Cleaning holes in the top of a hydraulic oil tank are closed by flat steel lids. Each lid needs a seal that workshop staff can lift off and put back.

- Hole: 140 mm diameter.
- Lid: a 162 mm disc with two opposite ears, 28 mm wide, for M8 screws at 95.8 mm from the centre.
- Round each screw lies a metal stop ring, 14 mm outside and 2 mm high, which sets the gap between lid and tank.
- The tank is vented, with 0.2 bar inside at most. Oil splashes from within, rain and wash water from without.
- The lids are laser cut and painted, so not perfectly flat.
- 120 a year.

With only two screws and a lid that is not quite flat, a hard gasket would leak midway between them. I choose a soft one: closed-cell nitrile sponge, which stands oil and soaks up no water.

It is 3 mm thick when free. The stop rings leave 2 mm, so it is always squeezed by a third, however hard the screws are pulled. The metal rings carry the preload and the sponge only seals.

The outline follows the lid, ears included, so it is easy to lay in place and cannot turn. Inside it is open to 140 mm, flush with the hole, which leaves a sealing band 11 mm wide round the disc. The screw holes are 14.5 mm, so that the stop rings drop in without pinching the sponge. It is cut flat from sheet.

CAD program (CadQuery, mm):

```python
"""Lid gasket."""

import math
import cadquery as cq

GASKET_T = 3
STOP_RING = {5: (5.3, 9), 8: (8.4, 14)}  # bore and outside, by the screw
LID_HOLE = 140
LID_D = 162
LID_BOLT = (77, 57)

reach = math.hypot(*LID_BOLT)
base = cq.Workplane("XY", origin=(0, 0, -GASKET_T / 2))

gasket = (
    base.circle(LID_D / 2)
    .extrude(GASKET_T)
    .union(base.slot2D(2 * reach + 28, 28).extrude(GASKET_T))
    # the corners where the ears leave the disc
    .edges("|Z")
    .filter(lambda e: abs(e.Center().x) < LID_D / 2)
    .fillet(10)
    .faces(">Z")
    .workplane(origin=(0, 0, 0))
    .hole(LID_HOLE)
    .faces(">Z")
    .workplane(origin=(0, 0, 0))
    .pushPoints([(-reach, 0), (reach, 0)])
    .hole(STOP_RING[8][1] + 0.5)
)

result = gasket
```
